- The visible front of a drone's small camera: a smooth, dark plate round the lens that carries the brand's print.
- It lies in a recess of the camera's housing, 19.6 x 10.4 mm with 3.4 mm corners and 1.0 mm deep, and should end flush with the rim.
- The lens barrel, 7.6 mm across, stands in the middle of the recess and ends 0.1 mm below the rim. The plate must not cover it or push it aside.
- No load but fingers and grass. It should resist scratches and sunlight.
- No fixing may show from the front.
- 100,000 a year.

Looks decide here, so the plate is dark acrylic from a polished mould: glossy, fairly hard and steady in sunlight. It is glued in, which keeps the front free of screws.

It is 1.0 mm thick, to end flush. Its long edges leave 0.1 mm to the recess. The hole is 7.7 mm, so the gap round the barrel is only 0.05 mm and the plate centres itself on the lens, where an error would show most.

An injection-moulded plate has a gate, and trimming leaves a stub. Both ends are therefore cut flat, 0.4 mm short of the full outline, for a length of 18.6 mm. The stub then sits in the gap at one end and can't hold the plate off its seat. The second flat keeps the front symmetrical.

The part in FreeCAD (millimetres):

```python
"""Faceplate."""

import FreeCAD as App
import Part
from FreeCAD import Vector

WALL = 1.0
GATE_ROOM = 0.4  # a flat or pocket so deep leaves room for the stub of a gate
FACEPLATE = (9.7, 5.1, 3.3)
LENS_D = 7.6

plate = Part.makeBox(2 * FACEPLATE[0], 2 * FACEPLATE[1], WALL, Vector(-FACEPLATE[0], -FACEPLATE[1], 0))
corners = [e for e in plate.Edges if abs(e.CenterOfMass.z - WALL / 2) < 1e-6]
plate = plate.makeFillet(FACEPLATE[2], corners)

# flat ends, for the gate
half_length = FACEPLATE[0] - GATE_ROOM
plate = plate.common(
    Part.makeBox(2 * half_length, 3 * FACEPLATE[1], 3 * WALL, Vector(-half_length, -1.5 * FACEPLATE[1], -WALL))
)

plate = plate.cut(Part.makeCylinder(LENS_D / 2 + 0.05, 3 * WALL, Vector(0, 0, -WALL)))

result = plate
Part.show(result)
```
